Contractors take the outer wheels off a small sewer crawler when the pipe is narrow, so this wheel centre must come away quickly and go back true. Behind its back face is a driven pulley with a ring on it. From the pulley a Ø21.96 spigot stands 2.5 mm past that face, and the head of the pulley's own centre screw reaches 4.3 mm past it. The pulley has two M4 threads opposite each other, 15 mm from the axis. The rubber tyre is 15 mm wide and Ø95 outside, with a Ø63 bore that steps to Ø67 over the outer 2 mm. One wheel may have to pass on 2.2 N m and carry the crawler's 40 N, in dirty water. Production is 80 a year.

Two screws are enough to hold the wheel and pass on its torque, so I use just those and let the spigot do the centring. At 15 mm radius, 2.2 N m puts 73 N on each, which the clamped joint carries easily.

The disc is turned from 6061, 15 mm thick like the tyre. A Ø22 bore in the back takes the spigot and is 7.5 mm deep, so it also clears the centre screw's head by 3 mm. The pulley can therefore stay fixed when the wheel comes off.

The M4 screws pass through Ø4.5 holes, with their heads in Ø8 counterbores 6 mm deep. There the pipe's wall can't shear them off, and 9 mm of metal stay under each head.

The rim is Ø62.9 for the bonded tyre, with a 2 × 2 mm lip at the outer face that fits the tyre's step. A Ø6 hole goes through the middle.

The part in CadQuery (millimetres):

```python
"""Wheel disc."""

import math
import cadquery as cq

CLEARANCE = {1.6: 1.8, 2: 2.4, 2.5: 2.9, 3: 3.4, 4: 4.5, 5: 5.5}
LEAD_IN = 0.4


def polar(radius, degrees):
    return radius * math.cos(math.radians(degrees)), radius * math.sin(math.radians(degrees))


HUB_BOSS_D = 22
HUB_LIP_T = 2
HUB_LIP_H = 2
SMALL_SEAT_D = 63
DISC_T = 15
DISC_SCREWS, DISC_SCREW_SEAT = [polar(15, a) for a in (40, 220)], 9

r, lip = SMALL_SEAT_D / 2 - 0.05, DISC_T - HUB_LIP_T

result = (
    cq.Workplane("XY")
    .circle(r)
    .extrude(lip)
    .faces(">Z")
    .workplane()
    .circle(r + HUB_LIP_H)
    .extrude(HUB_LIP_T)
    .cut(cq.Workplane("XY").circle(HUB_BOSS_D / 2).extrude(7.5))
    .faces("<Z")
    .edges()
    .chamfer(LEAD_IN)
    .faces(">Z")
    .workplane(origin=(0, 0, DISC_T))
    .hole(6)
    .pushPoints(DISC_SCREWS)
    .cboreHole(CLEARANCE[4], 8, DISC_T - DISC_SCREW_SEAT)
)
```
